Between samples, a 3 mm probe is dipped in two rinse liquids, one after the other. Design the vessel that offers both, always fresh, and carries the overflow away.

Datum: the middle of its underside, z up. It is pushed by hand into a socket 16 deep with rounded ends, 14.3 x 27.3 at the mouth and 0.17 narrower on each side at the floor. The probe comes down at x = 0, y = -6.5 and y = 6.5, to z = 32. When raised, its tip passes at z = 147. Two feed tubes of 3.2 bore and one drain tube of 4.8 bore arrive from -x. Keep within 20 mm of the datum toward +x, where a tube stands, and within 25 mm in y.

A small pump feeds dilute acid; the drain runs by gravity. 300 a year.

Two wells, a weir, a cup and three inner passages in one body would need a mould with several cores. For 300 a year I print it in resin.

The foot, 14 x 27, wedges in the last two millimetres of the tapered socket. Each well has a bore of 10, which leaves the probe 3.5 mm all round, and its floor lies at 20, 12 below the tip. Liquid enters at the bottom through a 2.2 bore and pushes the used liquid upward.

Both wells open into a weir whose edge is at 112. The overflow falls into a cup around it, with its rim at 120. An undivided weir would miss "always fresh": above 101 the two liquids would mix, and the probe would leave the second well through 11 mm of that mixture, with what the first well has washed off. So a wall 2 thick stands on the 3 mm web between the bores and rises to 116, across the weir's full width of 13.6, and each well spills over its own edge. The drain's 3.8 bore has 1.5 times the area of both feeds together and leaves near the cup's floor. The spigots are 4.4 and 6 across, so that the soft tubes stretch over them. Well walls are 1.6 thick.

The model, in build123d:

```python
"""Rinse station. Two wells fed from below, which overflow into a cup that drains by the upper spigot."""

import math
from build123d import *

X = Vector(1, 0, 0)
Z = Vector(0, 0, 1)
CUT = Mode.SUBTRACT


def level(z):
    return Plane.XY.offset(z)


def outline(*corners):
    """A face through corners (u, v); a third value is the corner's radius, or "arc" for a point on an arc between its neighbours."""
    points, stations = [Vector(c[0], c[1]) for c in corners], []
    for k, (corner, p) in enumerate(zip(corners, points)):
        before, after = points[k - 1], points[(k + 1) % len(points)]
        radius = corner[2] if len(corner) > 2 else 0
        if radius == "arc":
            stations.append((before, p, after))
        elif radius:
            a, b = (before - p).normalized(), (after - p).normalized()
            half = math.acos(a.dot(b)) / 2
            reach = radius / math.tan(half)
            stations.append((p + a * reach, p + (a + b).normalized() * (radius / math.sin(half) - radius), p + b * reach))
        else:
            stations.append((p,))
    edges = []
    for here, following in zip(stations, stations[1:] + stations[:1]):
        if len(here) == 3:
            edges.append(Edge.make_three_point_arc(*here))
        if (here[-1] - following[0]).length > 1e-6:
            edges.append(Edge.make_line(here[-1], following[0]))
    face = Face(Wire(edges))
    return face if face.normal_at().Z > 0 else outline(*corners[::-1])


def rect(u0, u1, v0, v1, radius=0):
    return outline((u0, v0, radius), (u1, v0, radius), (u1, v1, radius), (u0, v1, radius))


def pad(width, height, centre=(0, 0), radius=0):
    return rect(centre[0] - width / 2, centre[0] + width / 2, centre[1] - height / 2, centre[1] + height / 2, radius)


def disc(d, centre=(0, 0)):
    return Face(Wire.make_circle(d / 2, Plane(origin=(*centre, 0))))


def prism(plane, sketch, amount, mode=Mode.ADD, taper=0):
    extrude([plane * face for face in (sketch if isinstance(sketch, list) else [sketch])], amount, taper=taper, mode=mode)


def rod(d, at, way, length, mode=Mode.ADD):
    prism(Plane(origin=at, z_dir=way), disc(d), length, mode)


def bore(d, at, way, depth):
    rod(d, at, way, depth, CUT)


with BuildPart() as part:
    prism(level(0), pad(14, 27, radius=6.75), 18)
    prism(level(100), pad(22, 40, (0, 3), 10.5), 20)
    for y in (-6.5, 6.5):
        rod(13.2, (0, y, 18), Z, 82)
        rod(4.4, (0, y, 24), -X, 18)  # for tube of 3.2 bore
    rod(6, (0, 17, 104.5), -X, 22)  # for tube of 4.8 bore
    prism(level(102), pad(18, 36, (0, 3), 8.5), 18, CUT)
    prism(level(102), pad(13.6, 26.6, radius=6.5), 10)  # weir
    prism(level(101), pad(10.6, 23.6, radius=5), 11, CUT)
    prism(level(101), pad(13.6, 2), 15)  # keeps the two liquids apart
    for y in (-6.5, 6.5):
        bore(10, (0, y, 20), Z, 82)
        bore(2.2, (0, y, 24), -X, 18)
    bore(3.8, (0, 17, 104.5), -X, 22)

result = part.part
```
